In a robot vacuum, air passes from an open-topped duct up into a blower that stands on soft rubber mounts, and the joint between them must not leak at about 5 kPa of suction or carry the blower's hum into the duct. With the blower's axis as datum, the duct's rim is 2 mm wide and follows a half circle of 24 mm radius that runs on straight to a square end 39.5 mm from the axis; the blower's flat underside lies 2 mm above the rim and has a 24 mm inlet on the axis. Fine dust passes now and then, and 200,000 seals are needed a year.

The blower must stay free to shake on its mounts, so the seal has to be much softer than they are. Soft closed-cell foam does this, where solid rubber would bridge the joint and open-cell foam, squeezed this little, would let air through. It is cut from sheet on a steel-rule die, glued to the rim and needs no groove.

The sheet is 3 mm thick and the gap is 2, so it is squeezed by a third. That takes up warp in both mouldings and small movements of the blower.

Its outer edge follows the rim: 63.5 mm long and 48 wide. I make the band 4 mm wide, twice the rim. A band as narrow as the rim would be taller than wide, and suction could fold it inward. The extra width hangs inside the duct, where its inner edge keeps 20 mm from the axis at the round end, 8 clear of the inlet.

CAD program (CadQuery, mm):

```python
"""Blower seal."""

import cadquery as cq

DUCT_X = -39.5
DUCT_R = 24


def duct_outline(inset):
    r = DUCT_R - inset
    return (
        cq.Workplane("XY")
        .moveTo(0, -r)
        .threePointArc((r, 0), (0, r))
        .lineTo(DUCT_X + inset, r)
        .lineTo(DUCT_X + inset, -r)
        .close()
    )


seal = duct_outline(0).extrude(3).cut(duct_outline(4).extrude(3))  # the volute squeezes it to 2

result = seal
```
